Right after its liner is peeled off, foam tape is pressed onto the work by this small roller.
- Two arms hold it, their inner faces 17.6 mm apart.
- It turns on a 3 mm axle in two 683 bearings (3 x 7 x 3). Their outer faces lie 8.5 mm each side of the middle, and a 4 mm collar on the axle stands between them.
- It presses with up to 57 N at 300 mm/s.
- The tape is 12 mm wide and 1.1 mm thick, and must be kept centred. Its upper face is sticky.
- The peeling edge comes within 8 mm of the roller's axis, and the tape passes between them.
- Nothing but the tape may touch the work. 100 are needed each year.

Small size and a sticky tape shape this roller. It is turned from 303 stainless, because thin walls round the bearings must carry 57 N, and coated with PTFE so that the adhesive lets go.

The track is 9 mm in diameter and 12.6 mm wide, 0.6 more than the tape. A rim at each end, 10 mm across, keeps the tape centred. The rims stand 0.5 mm high, less than half of the tape's thickness, so they stay off the work. With the tape on it, the roller passes the peeling edge easily.

It is 17 mm long, which leaves 0.3 mm at each arm. The bearings' seats are 6.99 mm, a light press, and 3 mm deep, so both end flush. A 6 mm bore between them clears the axle's collar. The thinnest wall, beside each rim, is 1 mm.

CAD program (FreeCAD, mm):

```python
"""Wet-out roller. On two 683 bearings, under a non-stick coat; its rims are lower than the tape is thick."""

import FreeCAD as App
import Part
from FreeCAD import Vector

LEAD_IN = 0.3
PRESS = 0.02
TAPE_W = 12
LANE = 17
TRACK = TAPE_W + 0.6  # between the rims, which centre the tape
WET_R, WET_RIM, WET_ROLLER_L = 4.5, 0.5, LANE
WET_BEARING = (3, 7, 3, 4.3)  # 683


def turned(*profile):
    """Revolves a half section (diameter, z) about Z."""
    points = [Vector(across / 2, 0, z) for across, z in profile]
    face = Part.Face(Part.makePolygon(points + points[:1]))
    return face.revolve(Vector(0, 0, 0), Vector(0, 0, 1), 360)


WET_SHOULDER = WET_ROLLER_L / 2 - WET_BEARING[2]

seat, d, rim, end, track = WET_BEARING[1] - PRESS / 2, 2 * WET_R, 2 * (WET_R + WET_RIM), WET_ROLLER_L / 2, TRACK / 2
half = [(d, track), (rim, track), (rim, end - 0.3), (rim - 0.6, end), (seat + 2 * LEAD_IN, end), (seat, end - LEAD_IN), (seat, WET_SHOULDER), (6, WET_SHOULDER)]
roller = turned(*half, *[(across, -z) for across, z in reversed(half)])

result = roller
Part.show(result)
```
